A table tennis robot throws 40 mm balls between two wheels. Two of this part close round the ball's path, one turned 180° about it; each carries a wheel and motor. Datum: path axis at the wheels, y rearward, z toward this part's wheel.

- Wheel: 51.4 mm across, 14 mm wide, centre (0, 0, 43.5), up to 9,200 rpm.
- Motor: 27.7 mm can beside it, x = 12 to 50, 75 g, warm. Its bracket seats at z = 26.5, screws at (22, ±19).
- Rear neck, on which the head rolls: 46 mm, with a 50 mm flange at y = 31.5 to 37 and a 50.4 mm bearing ring before it, 4 mm long.
- The flange has grooves for a sprung 4 mm ball at y = 34.5. A stop tooth passes at y = 25.
- Muzzle ring at y = -30: neck 47.2 mm, flange 50 mm, two 3 mm keys.
- Wheel cover: rim at z = 20, x to 64, y ±30; screws at (39.5, ±19.5). A rubber pad in it presses the motor's can toward this part at x = 39.5.
- A light spring in each half holds back the next ball.
- 30,000 a year.

The wheels' gap decides every shot and the motors run warm, so I choose nylon with 30 % glass for stiffness and heat.

The part is half a barrel, 55 mm outside with a 2.2 mm wall, with the base of one wheel housing on top. To fit its twin, one side has clearance holes and the other has screw bosses, at x = ±31, y = ±17. A peg on one side enters a hole on the other.

Two internal ribs trap the flange and the bearing ring; the rear one runs round the 46 mm neck with 0.2 mm radial play. A lip traps the muzzle ring, with notches for its keys. Rails guide the ball in a 42 mm bore, and the wheel enters through a slot 16.4 mm wide.

A saddle under the motor's can supports its free end, which would otherwise hang from the bracket alone. The holding spring lies in a groove 1 mm deep in the parting face.

The detent's housing is open outward, so ball and spring go in after the halves are shut. Its M5 thread and the 3 mm stop pin's hole are finished after moulding.

The part in build123d (millimetres):

```python
"""Head carrier. Half of the front barrel with the base of one housing; two alike close round the rear barrel."""

from math import acos, atan2, cos, degrees, hypot, radians, sin, tan
from build123d import *

DRAFT, SHUT_OFF = 0.6, 3  # of walls; of open ends and windows, where a mould's halves meet


def slope(depth, angle=DRAFT):
    return depth * tan(radians(angle))


def polar(r, angle, centre=(0, 0)):
    return centre[0] + r * cos(radians(angle)), centre[1] + r * sin(radians(angle))


def bearing_of(a, b):
    return degrees(atan2(b[1] - a[1], b[0] - a[0]))


SMALL_COVE = 1
RIB_COVE = 0.6
PILOT = {2.2: 1.7, 2.9: 2.3, 3.5: 2.8}  # cored holes for tapping screws
CLEAR = {2.2: 2.5, 2.9: 3.2, 3.5: 3.9}
BORE = 42
BARREL_R, HEAD_WALL = 27.5, 2.2
BOX_X1 = 64
BOX_Y = 30
BOX_Z0 = 3
BOX_SEAM = 20
BOX_EDGE = 7
BOX_BELLY = 16.5
RING_NECK, RING_FLANGE, RING_KEY = 23.6, 25, 3
WHEEL_Z = 43.5
WHEEL_W = 14
MOTOR_D = 27.7
FOOT_Z, FOOT_X, FOOT_Y = 26.5, 22, 19  # the bracket's seat and screws
LUG_X, LUG_Y, LUG_T = 31, 17, 3  # screws that join the halves
WELL_X, WELL_Y = 39.5, 19.5  # screws of the cover
NECK_R = 23
ROLL_PLAY = 0.2
NOSE_Y = 27.3
FLANGE_Y1 = 37
COLLAR_Y = 39.7
DETENT_Y = 34.5
DETENT_BALL = 4
DETENT_TOP = 37
DETENT_PLUG, DETENT_THREAD, HALF_PEG = 4, 5.5, (32, 5)  # an M5 set screw closes each detent from outside
STOP_Y, STOP_PIN, TOOTH = 25, 3, 4.3  # roll stop
HOLD_WIRE = 0.6
HOLD_BEND = 1.6
HOLD_NIB = 1.6
HOLD_GROOVE = 1
HOLD_PATH = [(33, -10), (26.6, -10), (26.6, 2), (19, 14), (23, 20)]
HOLD_LEG = bearing_of(*HOLD_PATH[2:4])
HOLD_STOP = polar((HOLD_WIRE + HOLD_NIB) / 2, HOLD_LEG + 90, polar(4, HOLD_LEG, HOLD_PATH[2]))
RAIL_X, RAIL_Z = 14.8, 13


def level(z):
    """Sketch plane (x, y) at a height; depth runs up."""
    return Plane.XY.offset(z)


def front(y):
    """Sketch plane (x, z); depth runs toward the player."""
    return Plane.XZ.offset(-y)


def side(x):
    """Sketch plane (y, z); depth runs to the right."""
    return Plane.YZ.offset(x)


def outline(*corners):
    """A face through corners (u, v) or (u, v, radius)."""
    ends = []
    for before, corner, after in zip(corners[-1:] + corners[:-1], corners, corners[1:] + corners[:1]):
        at, radius = Vector(*corner[:2]), sum(corner[2:])
        a, b = (Vector(*before[:2]) - at).normalized(), (Vector(*after[:2]) - at).normalized()
        half = acos(a.dot(b)) / 2
        run = radius / tan(half)
        ends.append((at + a * run, at + (a + b).normalized() * (radius / sin(half) - radius) if radius else None, at + b * run))
    edges = []
    for (start, middle, end), following in zip(ends, ends[1:] + ends[:1]):
        if middle is not None:
            edges.append(Edge.make_three_point_arc(start, middle, end))
        if (following[0] - end).length > 1e-6:
            edges.append(Edge.make_line(end, following[0]))
    face = Face(Wire(edges))
    return face if face.normal_at().Z > 0 else -face


def symmetric(*half):
    """An outline from its right half."""
    return outline(*half, *[(-c[0], *c[1:]) for c in reversed(half) if c[0]])


def rect(u0, u1, v0, v1, r=0):
    return outline((u0, v0, r), (u1, v0, r), (u1, v1, r), (u0, v1, r))


def disc(d, at=(0, 0)):
    return Face(Wire.make_circle(d / 2, Plane((*at, 0))))


def prism(plane, face, depth, draft=0):
    """The face extruded from the plane; with draft it narrows on its way."""
    solid = Solid.extrude(face.face(), (0, 0, depth))
    if draft:
        walls = [f for f in solid.faces() if abs(f.normal_at().Z) < 0.5]
        solid = solid.draft(walls, Plane.XY, draft if depth > 0 else -draft)
    return solid.moved(plane.location)


def pad(plane, face, depth, draft=0):
    add(prism(plane, face, depth, draft))


def pocket(plane, face, depth, draft=0):
    add(prism(plane, face, depth, draft), mode=Mode.SUBTRACT)


def cone(plane, spot, d, depth, draft=0):
    seat = Plane(plane.from_local_coords((*spot, 0)), plane.x_dir, plane.z_dir * (1 if depth > 0 else -1))
    return Solid.make_cone(d / 2, d / 2 - slope(abs(depth), draft), abs(depth), seat) if draft else Solid.make_cylinder(d / 2, abs(depth), seat)


def bosses(plane, spots, d, depth, draft=DRAFT):
    add([cone(plane, spot, d, depth, draft) for spot in spots])


def holes(plane, spots, d, depth, draft=0, lead=0):
    """Round holes from the plane, with a lead-in chamfer."""
    for spot in spots:
        add(cone(plane, spot, d, depth, draft), mode=Mode.SUBTRACT)
        if lead:
            add(cone(plane, spot, d + 2 * lead, 1.5 * lead * (1 if depth > 0 else -1), 45), mode=Mode.SUBTRACT)


def pilots(plane, spots, screw, depth):
    """Cored holes for tapping screws."""
    holes(plane, spots, PILOT[screw] + slope(abs(depth)), depth, DRAFT, lead=0.3)


def rounded(solid, edges, radius):
    return solid.fillet(radius, list(edges))


def rib(plane, a, b, thick, high, radius=RIB_COVE):
    """A drafted rib from a to b on the plane, with a cove on each side of its root."""
    start, end = (plane.from_local_coords((*spot, 0)) for spot in (a, b))
    up, toe = plane.z_dir * (1 if high > 0 else -1), thick / 2 + radius
    section = symmetric((toe, -0.5), (toe, 0), (thick / 2, 0, radius), (thick / 2 - slope(abs(high)), abs(high)))
    return prism(Plane(start, up.cross(end - start), end - start), section, (end - start).length)


def housing_base(inset=0.0):
    """The part of a wheel housing between the barrel and the seam."""
    solid = prism(level(BOX_SEAM), rect(0, BOX_X1 - inset, inset - BOX_Y, BOX_Y - inset), BOX_Z0 + inset - BOX_SEAM, DRAFT)
    solid = rounded(solid, solid.edges().filter_by(Axis.Y).group_by(Axis.Z)[0].sort_by(Axis.X)[-1:], BOX_BELLY - inset)
    rims = [e for e in solid.edges() if abs(e.center().Y) > BOX_Y / 2 and e.center().X > 1 and e.center().Z < BOX_SEAM - 0.01]
    return rounded(solid, rims, BOX_EDGE - inset)


inside, journal, lip, top, web = BARREL_R - HEAD_WALL, NECK_R + ROLL_PLAY, RING_NECK + ROLL_PLAY, DETENT_TOP + DETENT_PLUG, BOX_Z0 + BOX_EDGE
slab = lambda y0, y1: prism(level(BARREL_R + 1), rect(-BOX_X1, BOX_X1, y0, y1), -BARREL_R - 1, DRAFT)
with BuildPart() as carrier:
    add(housing_base())
    add(housing_base(HEAD_WALL), mode=Mode.SUBTRACT)
    add(cone(front(BOX_X1), (0, 0), 2 * BARREL_R, 2 * BOX_X1) & slab(-BOX_Y, COLLAR_Y))
    for end in (-BOX_Y, BOX_Y - BOX_EDGE):
        pad(front(end), outline((20, 0), (BARREL_R, 0), (BARREL_R + slope(web, SHUT_OFF), web), (20, web)), -BOX_EDGE)
    pad(level(0), rect(-LUG_X - 4.5, LUG_X + 4.5, BOX_EDGE - BOX_Y, BOX_Y - BOX_EDGE, 3), LUG_T)
    root = (disc(2 * BARREL_R) + rect(-LUG_X, 0, 0, LUG_T)).face()
    root = root.fillet_2d(0.8, [root.vertices().sort_by_distance((-BARREL_R, LUG_T, 0))[0]])
    pad(front(BOX_Y - BOX_EDGE), root & rect(-LUG_X, 0, 0, 2 * LUG_T), 2 * (BOX_Y - BOX_EDGE))
    pad(level(LUG_T), rect(20, LUG_X + 4.5, BOX_EDGE - BOX_Y, BOX_Y - BOX_EDGE, 3), 0.5)
    pocket(level(LUG_T + 3), rect(BARREL_R + 0.1, LUG_X + 2.3, 4 - LUG_Y, LUG_Y - 4, 1), -3.4)
    bosses(level(LUG_T), [(LUG_X, s * LUG_Y) for s in (1, -1)], 6.2, 8)
    bosses(level(FOOT_Z), [(FOOT_X, s * FOOT_Y) for s in (1, -1)], 6, -17, -DRAFT)
    bosses(level(BOX_SEAM), [(WELL_X, s * WELL_Y) for s in (1, -1)], 6, BOX_Z0 + 1 - BOX_SEAM, -DRAFT)
    saddle = symmetric((BOX_Y - 1.2, BOX_Z0 + 1, BOX_EDGE - 1), (BOX_Y - 1.2, BOX_SEAM - 0.5), (14.5, BOX_SEAM - 0.5), (12, WHEEL_Z - 9)) - disc(MOTOR_D, (0, WHEEL_Z))
    add(rib(level(BOX_Z0 + HEAD_WALL), (WELL_X, -BOX_Y), (WELL_X, BOX_Y), 2, WHEEL_Z, SMALL_COVE) & prism(side(WELL_X - 3), saddle, 6))
    bosses(level(top), [(0, DETENT_Y)], 8.2, inside - top, -DRAFT)
    holes(front(BOX_X1), [(0, 0)], 2 * inside, 2 * BOX_X1)
    for bore, y0, y1 in ((lip, -BOX_Y, 2.2 - BOX_Y), (journal, NOSE_Y - TOOTH - 0.7, NOSE_Y), (journal, FLANGE_Y1 + ROLL_PLAY, COLLAR_Y)):  # ribs for the spin ring and the roll joint
        add(prism(front(BOX_X1), disc(2 * inside + 1) - disc(2 * bore), 2 * BOX_X1) & slab(y0, y1))
    for s in (1, -1):  # two rails, with two more in the other half, guide the ball
        rail = (disc(2 * inside + 2) - disc(2 * inside + 0.1) + Pos(s * RAIL_X, RAIL_Z) * symmetric((0.8, 0), (0.9, 8.5))).face()
        rail = rail.fillet_2d(RIB_COVE, [v for v in rail.vertices() if RAIL_Z + 1 < v.Y and hypot(v.X, v.Y) < inside + 0.1])
        add(prism(front(BOX_X1), rail & rect(s * (RAIL_X - 3), s * (RAIL_X + 3), 0, BARREL_R), 2 * BOX_X1) & slab(5 - BOX_Y, NOSE_Y - TOOTH - 0.6))
    holes(front(4.9 - BOX_Y), [(0, 0)], BORE, -BOX_Y - NOSE_Y)
    pocket(level(0), rect(-BOX_X1, BOX_X1, -BOX_X1, BOX_X1), -BOX_X1)
    pocket(level(20), rect(-WHEEL_W / 2 - 1.2, WHEEL_W / 2 + 1.2, -22, 22, 2), 10)
    (x0, y0), (x1, _) = HOLD_PATH[:2]
    g = HOLD_WIRE / 2 + 0.02  # each half keeps its own holding spring, whose heel lies fast in a groove
    pocket(level(0), outline((x0 + 0.2, y0 - g), (x1 - g, y0 - g, HOLD_BEND + g), (x1 - g, y0 + 5), (20, y0 + 5), (20, 22), (x1 + 1.2, 22), (x1 + 1.2, y0 + 2.5),
                             (x1 + g, y0 + 2.5), (x1 + g, y0 + g, HOLD_BEND - g), (x0 + 0.2, y0 + g)), HOLD_GROOVE)
    x, y = HOLD_STOP  # the spring presses on this nib until a ball lifts it off
    nib = prism(level(HOLD_GROOVE), rect(x, BARREL_R, y - HOLD_NIB / 2, y + HOLD_NIB / 2), BARREL_R) + cone(level(0), (x, y), HOLD_NIB, BARREL_R)
    add(nib & cone(front(BOX_X1), (0, 0), 2 * inside + 1, 2 * BOX_X1))
    for s in (1, -1):
        pocket(level(0), rect(s * 20, s * (RING_FLANGE + 0.2), -BOX_Y, 2.3 - BOX_Y), RING_KEY / 2 + 0.1)
    bosses(level(0), [HALF_PEG], 2.5, -2.5, 3)  # a peg in a hole of the other half locates them
    holes(level(0), [(-HALF_PEG[0], HALF_PEG[1])], 2.6, LUG_T, lead=0.3)
    holes(level(BARREL_R), [(0, STOP_Y)], STOP_PIN - 0.03, -6, lead=0.3)  # reamed
    holes(level(inside - 1), [(0, DETENT_Y)], DETENT_BALL + 0.5, top - inside + 1, DRAFT)
    holes(level(top), [(0, DETENT_Y)], 5, -DETENT_THREAD)  # M5
    holes(level(0), [(-LUG_X, s * LUG_Y) for s in (1, -1)], CLEAR[2.9], LUG_T)
    pilots(level(0), [(LUG_X, s * LUG_Y) for s in (1, -1)], 2.9, 9)
    pilots(level(FOOT_Z), [(FOOT_X, s * FOOT_Y) for s in (1, -1)], 2.9, -9)
    pilots(level(BOX_SEAM), [(WELL_X, s * WELL_Y) for s in (1, -1)], 2.9, -12.5)

result = carrier.part
```
